A swinging vane must hold air on either side and land softly on its stops. This is the soft skin on its rigid core. Datum: chamber middle, Z toward the open end, blade toward −Y; mm.

- Core: hub 8.2 across, 7 long; blade 4 thick to radius 7.2; necks 6.4 across, to Z 4.3 and through the floor. It withstands moulding heat.
- Chamber, anodised aluminium: 9 long, tip radius 9, heel radius 5. Floor corner radius 0.5; lead-in at the open end 0.4 wide, 0.7 deep. Shaft holes in the end walls up to 7 across.
- Stops: flat flanks, parallel to the blade on contact, 3.5 from its mid-plane. Air must get behind the vane there.
- Up to 8 bar from either side; no air to the shaft.
- Stop blow 0.75 N·m, ±45° swing, 3 cycles a second.
- Greased once; shaft bending about 0.05.
- 3,000 a year.

Sealing, wear and cushioning in one piece call for a tough elastomer: TPU, injected round the core so that it closes in a loop and needs no fastening.

Pressure comes from both sides, so two opposed lips run round tip, ends and heel. Each is hollow on its outer side, where the air presses it on. They stand 0.2 mm proud as moulded, well over the shaft's 0.05 mm of bending; between them the skin stays 0.2 mm clear of the wall, save near the open end, where its flare leaves 0.08 mm at the start of the lead-in, still more than the shaft bends.

The lips are round where they meet the chamber floor. At the open end they flare by 0.25 mm at the tip and 0.2 mm at the heel, to fill the lead-in's corner. A ring lip round each neck, 8.6 mm across at its sealing edge, runs outside the shaft holes.

The pads bring the blade to 7 mm thickness, 1.5 mm a side, between 3.6 and 7.8 mm from the axis. Two grooves across each, 0.4 mm deep, let air in behind the resting vane.

The model, in build123d:

```python
"""Vane seal. Two opposed lips run round blade, hub and heel, and a ring lip round each neck; all slide on the housings alone"""

import math
from build123d import *

TOOL_R = 0.2
MIDDLE_L = 12.9
BORE_D, BED_D, CHAMBER_L = 18, 10, 9
FLOOR_R = 0.5
PILOT_L = 3.6
MODULE, TEETH, PRESSURE_ANGLE, SHIFT = 0.3, 14, 25, 0.5
KEY_D = 4.8
KEY_FLAT = 2.1
KEY_ROOT_D = MODULE * (TEETH - 2.5 + 2 * SHIFT)
KEY_TOOTH = MODULE * (math.pi / 2 + 2 * SHIFT * math.tan(math.radians(PRESSURE_ANGLE)))
KEY_BORE_D, KEY_CLEAR, KEY_PRESS = 4.15, 0.02, 0.01  # the hubs are pressed on, each tooth 0.01 tight
KEY_PILOT_D, KEY_MOUTH_D = 3.9, 5
DRAFT, MOULD_R, SMALL_R = 0.5, 0.5, 0.3
HUB_D, CORE_L, NECK_D = 8.2, 7, 6.4
BLADE_T, BLADE_END, BLADE_ROOT_R = 4, 7.2, 3
VANE_T, PAD_FROM, PAD_END = 7, 3.6, 7.8
PAD_GROOVES, PAD_GROOVE_W, PAD_GROOVE_DEPTH = 2, 0.6, 0.4
GAP, SQUEEZE = 0.2, 0.2
LIP_BACK = [(0.9, -GAP), (1.8, SQUEEZE), (2, 0.05)]  # root, sealing edge, rim
LIP_HOLLOW = [(1, -0.65), (2, -0.25)]  # the side that the air presses on
TIP_FLARE, HEEL_FLARE, FLARE_L = 0.25, 0.2, 0.55  # widest at the end wall, so that the squeeze drives them into the lead-in's corner
RING_OFFSET = 2.5  # the ring lips have that section, so much further from the axis
MIDDLE_END = MIDDLE_L / 2 + PILOT_L
PARTITION = 2 * (MIDDLE_END - CHAMBER_L)
OUTER_NECK_Z, INNER_NECK_Z = CHAMBER_L / 2 - GAP, -(CHAMBER_L + PARTITION) / 2  # from a vane's middle


def polar(diameter, angle):
    return (diameter / 2 * math.cos(math.radians(angle)), diameter / 2 * math.sin(math.radians(angle)))


def rims(part, diameter, z=None):
    """The round edges of that diameter, at height z if it is given."""
    rounds = part.edges().filter_by(GeomType.CIRCLE).filter_by(lambda e: abs(2 * e.radius - diameter) < 1e-4)
    return rounds if z is None else rounds.filter_by(lambda e: abs(e.arc_center.Z - z) < 1e-4)


def walls(part):
    """The faces of a prism that run along Z."""
    return part.faces().filter_by(Plane.XY, reverse=True)


def spline_outline(root_d, thickness):
    """Involute teeth, so thick on the pitch circle, the first toward +X; their round tips are the hubs' fillets"""
    pitch_d = MODULE * TEETH
    base_d = pitch_d * math.cos(math.radians(PRESSURE_ANGLE))

    def involute(diameter):
        angle = math.acos(min(base_d / diameter, 1))
        return math.tan(angle) - angle

    flank = [polar(d, math.degrees(thickness / pitch_d + involute(pitch_d) - involute(d))) for d in (KEY_ROOT_D, pitch_d, KEY_D)]
    other = [(x, -y) for x, y in flank]
    with BuildSketch() as tooth:
        with BuildLine():
            arc = ThreePointArc(*flank)
            TangentArc(flank[-1], other[-1], tangent=arc % 1)
            ThreePointArc(*other)
            Polyline(other[0], (KEY_ROOT_D / 4, 0), flank[0])
        make_face()
    with BuildSketch() as outline:
        Circle(root_d / 2)
        with PolarLocations(0, TEETH):
            add(tooth.sketch)
    return outline.sketch


def hub_bore():
    """The spline as the broach cuts it: tight on the flanks, clear at tips, roots and flat"""
    spline = spline_outline(KEY_BORE_D, KEY_TOOTH - KEY_PRESS)
    with BuildSketch() as outline:
        add(spline)
        with Locations((0, KEY_FLAT + KEY_CLEAR)):
            Rectangle(KEY_D, KEY_D, align=(Align.CENTER, Align.MIN), mode=Mode.SUBTRACT)
    return outline.sketch


def make_vane_core(broached=True):
    """Hub and blade, with +Z toward the end housing; as moulded it has a round pilot for the broach"""
    bore = hub_bore()
    with BuildPart() as part:
        with BuildSketch(Plane.XY.offset(CORE_L / 2)) as outline:
            Circle(HUB_D / 2)
            Rectangle(BLADE_T, BLADE_END, align=(Align.CENTER, Align.MAX))
            end, root = outline.vertices().group_by(Axis.Y)[:2]
            fillet(root, BLADE_ROOT_R)
            fillet(end, MOULD_R)
        extrude(amount=-CORE_L)
        draft(walls(part), Plane.XY.offset(CORE_L / 2), -DRAFT)

        # Necks back the ring lips; the long one runs through the chamber's floor
        with BuildSketch(Plane.XY.offset(INNER_NECK_Z)):
            Circle(NECK_D / 2)
        extrude(amount=OUTER_NECK_Z - INNER_NECK_Z)
        fillet(rims(part, NECK_D, CORE_L / 2) + rims(part, NECK_D, -CORE_L / 2), SMALL_R)

        # The pilot, which widens toward the long neck, and a lead-in at each end
        with BuildSketch(Plane.XY.offset(OUTER_NECK_Z)):
            Circle(KEY_PILOT_D / 2)
        extrude(amount=INNER_NECK_Z - OUTER_NECK_Z, taper=-DRAFT, mode=Mode.SUBTRACT)
        for z, turn in ((OUTER_NECK_Z, 0), (INNER_NECK_Z, 180)):
            with Locations(Location((0, 0, z), (turn, 0, 0))):
                CounterSinkHole(KEY_ROOT_D / 2, KEY_MOUTH_D / 2, counter_sink_angle=90)
        if broached:
            with BuildSketch():
                add(bore)
            extrude(amount=CHAMBER_L, both=True, mode=Mode.SUBTRACT)
    return part.part


def lip_outline(aside, proud):
    """The chamber's section that far aside of the blade's middle, grown by proud: round at the floor, flared into the lead-in"""
    end = CHAMBER_L / 2 + proud

    def side(diameter, flare, way):
        steps = [(proud, -end), (proud, end - SQUEEZE - FLARE_L), (proud + flare, end - SQUEEZE), (proud + flare, end)]
        return [(way * math.sqrt((diameter / 2 + out) ** 2 - aside**2), z) for out, z in steps]

    heel, tip = side(BED_D, HEEL_FLARE, 1), side(BORE_D, TIP_FLARE, -1)
    with BuildSketch(Plane.YZ.offset(aside)) as outline:
        Polygon(*heel, *tip[::-1], align=None)
        fillet(outline.vertices().group_by(Axis.Y)[0], max(FLOOR_R + proud, SMALL_R))
    return outline.sketch


core = make_vane_core(broached=False)
back, hollow = ([lip_outline(*station) for station in stations] for stations in ([(0, -GAP), *LIP_BACK], LIP_HOLLOW))
with BuildPart() as part:
    # One side's lip, which the air presses against the walls
    loft(back, ruled=True)
    loft(hollow, ruled=True, mode=Mode.SUBTRACT)

    # Its stop pad; grooves let the air behind it while it lies on the stop
    with BuildSketch(Plane.XY.offset(-CORE_L / 2)) as pad:
        with Locations((0, -PAD_FROM)):
            Rectangle(VANE_T / 2, PAD_END - PAD_FROM, align=(Align.MIN, Align.MAX))
        fillet(pad.vertices().group_by(Axis.X)[-1], MOULD_R)
    extrude(amount=CORE_L)
    with BuildSketch(Plane.XZ):
        with Locations((VANE_T / 2, 0)):
            with GridLocations(0, CORE_L / (PAD_GROOVES + 1), 1, PAD_GROOVES):
                RectangleRounded(2 * PAD_GROOVE_DEPTH, PAD_GROOVE_W, TOOL_R)
    extrude(amount=PAD_END, mode=Mode.SUBTRACT)
    mirror(about=Plane.YZ)

    # The ring lips keep the air from the shaft
    ring = [(RING_OFFSET + aside, CHAMBER_L / 2 + proud) for aside, proud in LIP_BACK + LIP_HOLLOW[::-1]]
    with BuildSketch(Plane.XZ):
        Polygon((NECK_D / 2, CORE_L / 2), (NECK_D / 2 + 2 * SMALL_R, CORE_L / 2), *ring[::-1], (NECK_D / 2, OUTER_NECK_Z), align=None)
        mirror(about=Plane.XZ)
    revolve(axis=Axis.Z)

    # Inside them it stays clear of the walls
    with BuildSketch(Plane.XZ):
        Polygon((0, OUTER_NECK_Z), *ring[:2], (0, ring[1][1]), align=None)
        mirror(about=Plane.XZ)
    revolve(axis=Axis.Z, mode=Mode.SUBTRACT)
    Hole(NECK_D / 2)
    add(core, mode=Mode.SUBTRACT)

result = part.part
```
